This part mixes a 1.25 mm water jet with detergent and then air, and feeds the mixture to a foaming mesh. Zero is the step where the lance body's bore widens to 12 mm; forward is positive. The jet starts on the axis at -2.5 mm, in a chamber full of detergent. The bore is 12 mm up to 8, then 13 mm up to the body's end face at 38. Beyond that, free air surrounds the part inside a 21 mm tube. From 68 to 73.5 mm the foam outlet offers a 16.4 mm bore, and its 14 mm mesh begins at 75.5. O-rings of 8.5 x 1.8 mm at the rear and 13.5 x 1.5 mm at the front must seal. Suction reaches 0.8 bar, with alkaline detergent at up to 60 °C; 20,000 a year.

Detergent and long tapers point to PP, moulded along the axis. A funnel leads into a throat of 2.4 mm, 3.7 times the jet's area, which leaves room for the liquid drawn in. A diffuser then opens to 4.7 mm at 40 mm. There the bore steps out to 6.5 mm, and two 3 mm side holes just past the step let in air. A second diffuser widens to 10.5 mm to spread the mixture over the mesh.

The outside follows the bore, so most of the wall is about 3 mm and shrinks evenly. Four ribs centre the part in the body and stop it on the end face at 38 mm. At 74.7 mm long it leaves 0.8 mm before the mesh for moulding scatter.

The O-ring seats are 9.1 and 14 mm, which squeeze the cords by 19 and 20 %. The mould parts at 65 mm, where the part is widest. The two air holes lie across its pull, so two side cores form them and draw back before the part comes out. No parting line crosses a seal, and any flash stays outside the outlet.

The model, in CadQuery:

```python
"""Venturi. A cone of even wall with an O-ring at each end. Ribs centre it and stop it on the nose; air comes in at the step between the diffusers."""

import math
import cadquery as cq

SEAL_L, SEAL_GAP = 3, 1.2  # length of the rear O-ring's seat, and the radial gap that the front O-ring fills
LEAD_IN, LEAD_IN_L = 0.4, 0.7  # the tapered tip over which the front O-ring slides on
NOSE_X = -73
NOSE_BORE = 13
THROAT_BORE = 12
THROAT_L = 8
THROAT_X = -35
COLLAR_X = -51
BARREL_L = 78
BARREL_END_WALL = 3
BARREL_FLOOR_X = COLLAR_X - BARREL_L + BARREL_END_WALL
MESH_D = 14
MESH_X = BARREL_FLOOR_X + 15.5
STACK_PLAY = 0.8  # between venturi and mesh, for the scatter of the moulded lengths
VENTURI_L, THROAT_D, AIR_STEP, VENTURI_AIR_D, VENTURI_AIR_Z = THROAT_X - MESH_X - STACK_PLAY, 2.4, 40, 3, 43
VENTURI_BORE = [(6.5, 0), (THROAT_D, 4), (THROAT_D + 0.1, 9), (4.7, AIR_STEP), (6.5, AIR_STEP), (10.5, VENTURI_L)]  # cone, throat, two diffusers
VENTURI_SEAT_D, VENTURI_RIBS, VENTURI_RIB_W, VENTURI_STOP_D = 9.1, 4, 3.8, 15.2
OUTLET_SEAL_D = MESH_D + 2 * SEAL_GAP
OUTLET_SEAL_Z = VENTURI_L - 4.5
VENTURI_PARTING_Z = OUTLET_SEAL_Z - 5  # its widest place, with parting line and gate, stays outside the outlet


def section(points):
    """The half section of a round piece, from (diameter, z) points."""
    return cq.Workplane("XZ").polyline([(d / 2, z) for d, z in points]).close()


def strip(outline, width, start, end):
    """A drafted strip of a revolved outline, widest at start: a rib or a flute."""
    narrow = width / 2 - abs(end - start) * math.tan(math.radians(1))
    blade = (
        cq.Workplane("YZ")
        .polyline([(-width / 2, start), (width / 2, start), (narrow, end), (-narrow, end)])
        .close()
        .extrude(max(d for d, _ in outline))
    )
    return section(outline).revolve(360, (0, 0, 0), (0, 1, 0)).intersect(blade)


mouth, parting, seal = THROAT_X - NOSE_X, VENTURI_PARTING_Z, OUTLET_SEAL_Z
outside = [(VENTURI_SEAT_D - 0.5, 0), (VENTURI_SEAT_D, 0.4), (VENTURI_SEAT_D, SEAL_L), (10.6, mouth), (12.5, AIR_STEP), (OUTLET_SEAL_D - 0.2, parting), (OUTLET_SEAL_D - 0.3, seal)]
spigot = [(MESH_D + 0.05, seal), (MESH_D - 0.05, VENTURI_L - LEAD_IN_L), (MESH_D - 2 * LEAD_IN, VENTURI_L)]
lands = [(THROAT_BORE - 0.2, SEAL_L), (THROAT_BORE - 0.1, THROAT_L), (NOSE_BORE - 0.8, THROAT_L + 1), (NOSE_BORE - 0.15, mouth)]
rib = [(8, SEAL_L), *lands, (VENTURI_STOP_D, mouth), (VENTURI_STOP_D + 0.6, parting - 1), (12, parting - 1)]

venturi = section([*outside, *spigot, *VENTURI_BORE[::-1]]).revolve(360, (0, 0, 0), (0, 1, 0))

rib_strip = strip(rib, VENTURI_RIB_W, seal, 0)
for i in range(VENTURI_RIBS):
    venturi = venturi.union(rib_strip.rotate((0, 0, 0), (0, 0, 1), (180 + 360 * i) / VENTURI_RIBS))

air = cq.Workplane("XZ", origin=(0, 0, VENTURI_AIR_Z)).circle(VENTURI_AIR_D / 2).extrude(MESH_D / 2, both=True)
venturi = venturi.cut(air)

result = venturi
```
